- Collar through which a die spring lifts a punch. It is used again when the punch is replaced.
- Depths are measured down from the punch's top.
- Punch: 11.08 mm shank. A groove 5.5 mm down, 0.7 mm deep, holds two loose half rings of 2 mm wire, 13.68 mm across outside. The head must keep them in the groove.
- Spring: 31.75 mm outside, 16.5 mm inside, its upper end 9.15 mm down. It pushes up with 27 N at rest and 4.07 kN at most, and should stay centred.
- Ram: a flat plate that strikes the punch's top and must never touch the head.
- The guide below comes as near as 46 mm down.
- The head is fitted from the tip end, by hand, and serves as a grip for lifting the punch out.
- Needed: 1,000 a year.

The half rings can only leave their groove by moving 0.7 mm outward. A pocket of 13.9 mm, open at the top, leaves them 0.22 mm across the ring, so they are trapped as soon as the head slides up over them. No screw or thread is needed. The pocket is 3.7 mm deep, and its corner has the wire's own 1 mm radius, so the load spreads along the wire.

The top face lies 2.8 mm below the punch's top, out of the ram's reach. The flange is 25.4 mm across and 6.35 mm thick, which puts its underside on the spring. Below it a 15.9 mm sleeve reaches 19 mm into the coils and centres them with 0.3 mm a side.

All of it is round, so it is turned from 42CrMo4, hardened to 40 HRC for the repeated 4 kN and blackened. The pocket is not ground, and the play allows for that.

The model, in build123d:

```python
"""Punch head. Origin on the top face. The pocket's corner is rounded to the ring's wire, which beds in it."""

from build123d import *

IN = 25.4
DOWN = (Align.CENTER, Align.CENTER, Align.MAX)
EDGE = 0.5
HEAD_D, HEAD_T, HEAD_L, SLEEVE_D, PROUD = IN, 1 / 4 * IN, IN, 5 / 8 * IN, 2.8
RING_POCKET = 13.9  # too narrow for the ring's halves to leave their groove
HEAD_BORE = 11.2
RING_WIRE = 2
RING_DOWN = 5.5
RING_SEAT = RING_DOWN - PROUD + RING_WIRE / 2

with BuildPart() as head:
    Cylinder(HEAD_D / 2, HEAD_T, align=DOWN)
    Cylinder(SLEEVE_D / 2, HEAD_L, align=DOWN)
    chamfer([head.edges().sort_by(Axis.Z)[i] for i in (0, -1)], EDGE)
    Cylinder(RING_POCKET / 2, RING_SEAT, align=DOWN, mode=Mode.SUBTRACT)
    fillet(head.edges(Select.LAST).sort_by(Axis.Z)[0], RING_WIRE / 2)
    Hole(HEAD_BORE / 2)

result = head.part
```
